The forearm of a robot rolls 180° either way and twists the lines that run through it. Where they enter the elbow they must be gripped, so that the twist doesn't travel back into the conduit, and dust must stay out.

- Seat: a bore 52 mm across with a shoulder round a 40 mm hole. A screwed plate closes it and leaves 12 mm of depth.
- Just outside, the lines pass through a fitting with a 29 mm bore, on the same axis.
- Lines: one of 7 mm, one of 6, three of 5.5 and five of 5.
- The cables come with plugs on their ends, so they can't be threaded through closed holes.
- Some oil and grease; 0 to 40 °C.
- 400 a year, with cheap tooling.

To grip ten lines and seal them at once, a block of rubber is squeezed round them. It is NBR, which stands oil, pressed in a two-part mould.

The block is 14 mm thick for a 12 mm space and 53 mm across for a 52 mm bore, so closing the plate presses it onto the lines and the wall. The holes are on average 0.4 mm smaller than their lines, so they grip even before that.

The 7 mm line goes through the middle and the other nine lie round it on a 22 mm circle. With the 6 mm line that makes 28 mm across, so the bundle runs straight on into the 29 mm fitting. About 2 mm of rubber is left between the closest holes.

The outside tapers by 1° and the holes by 0.8°, so it leaves the mould in one pull. A knife slit to each hole lets the lines in from the side, and the mould stays simple.

The model, in CadQuery:

```python
"""Elbow grommet."""

import math
import cadquery as cq


def polar(r, angle):
    return r * math.cos(math.radians(angle)), r * math.sin(math.radians(angle))


def circle_of(pcd, count, start=0):
    return [polar(pcd / 2, start + 360 * k / count) for k in range(count)]


AIR_TUBE = 6
GROMMET_T, GROMMET_GRIP, HOLE_GRIP = 14, 2, 0.4  # its thickness; how much is pressed off that, and half as much off its diameter; how much a hole is under its cable's diameter, on average
HARNESS = {"J2 encoder": 6, "J2 power": 9, "J1 encoder": 6, "J1 power": 9, "J3 power": 7, "J4 encoder": 5, "J4 power": 5.5, "air": AIR_TUBE, "signal": 5,
           "J6 power": 5.5, "J6 encoder": 5, "J5 encoder": 5, "J5 power": 5.5, "J3 encoder": 5}  # diameters of all the robot's lines; those of J1 and J2 don't come this far
GLAND_SEAT_D = 52
THIN_CABLES = [name for name in HARNESS if name[:2] not in ("J1", "J2") and name != "J3 power"]
BUNDLE = {"J3 power": (0, 0), **dict(zip(reversed(THIN_CABLES), circle_of(22, len(THIN_CABLES), 210)))}  # where each line lies, in this grommet and in the conduit

d = GLAND_SEAT_D + GROMMET_GRIP / 2

top = cq.Plane(origin=(0, 0, GROMMET_T), xDir=(1, 0, 0), normal=(0, 0, -1))
bung = cq.Workplane("XY").circle(d / 2).extrude(GROMMET_T, taper=1)
for name, (x, y) in BUNDLE.items():
    hole = (
        cq.Workplane(top)
        .center(x, -y)
        .circle((HARNESS[name] - HOLE_GRIP / 2) / 2)
        .extrude(GROMMET_T, taper=0.8)
    )
    bung = bung.cut(hole)

result = bung
```
